- Magnetic core of a 930 VA mains transformer in a bench supply; 200 a year, with no money for special tools.
- It must go into a coil that is already wound. The coil's bore is 51 x 69 mm, its length 74.5 mm, and its end cheeks are 99 mm wide across the core's windows.
- Each primary half has 118 turns for 110 V at 50 Hz, and mains may be 10% high. Keep the flux at 1.5 T or less.
- Clamped by four M6 bolts through the core, at ±62.5 mm across and ±50 mm up and down from its middle.
- Height available: 134 mm.
- Surrounding air up to 46 °C; the finished unit is varnished.

The bore and cheeks suit a standard lamination, EI 150, which is bought stamped and needs no tool. Its centre leg is 50 mm wide. Stacked to 68 mm it fills the bore with 0.5 mm to spare on each side.

With 95% of the stack being iron, the flux at 121 V is 121 / (4.44 x 50 x 118 x 0.00323) = 1.43 T, inside the limit.

The sheets are 0.5 mm M400-50A, a common grade for 50 Hz. They are laced into the coil one by one, an E and an I in each layer, from above and below in turn. Every joint is then lapped by whole sheets, which keeps the magnetising current down.

The pack is 150 x 125 mm. Its windows are 25 x 75 mm, and the outer legs and yokes are 25 mm wide, half the centre leg, because each carries half its flux. The bolt holes are 6.6 mm.

CAD program (CadQuery, mm):

```python
"""Transformer core. E and I sheets, laced into the finished coil from above and below in turn, so that every joint is lapped.

z = 0 is the floor that the clamp frames stand on, 4 mm below the pack. The core's middle is at z = 66.5.
"""

import cadquery as cq

CLEAR = {3: 3.4, 4: 4.5, 5: 5.5, 6: 6.6}


def corners(wide, high, at=(0, 0)):
    return [(at[0] + i * wide / 2, at[1] + j * high / 2) for i in (-1, 1) for j in (-1, 1)]


MAINS = dict(tongue=50, stack=68, gap=0, bolt=6)
FRAME_T = 2
FRAME_R = 2
CORE_Z = FRAME_T + FRAME_R


def core_bolts(core):
    """x and height of the four bolts through a core."""
    a, gap = core["tongue"], core["gap"]
    return corners(2.5 * a, 2 * a + gap, (0, CORE_Z + 1.25 * a + gap / 2))


core = MAINS
low = 0
high = 2.5 * core["tongue"]

a = core["tongue"]
pack = (
    cq.Workplane("XZ")
    .pushPoints([(0, CORE_Z + low + high / 2)])
    .rect(3 * a, high)
    .pushPoints([(i * 0.75 * a, CORE_Z + 1.25 * a) for i in (-1, 1)])
    .rect(a / 2, 1.5 * a)
    .pushPoints(core_bolts(core))
    .circle(CLEAR[core["bolt"]] / 2)
    .extrude(core["stack"] / 2, both=True)
)

result = pack
```
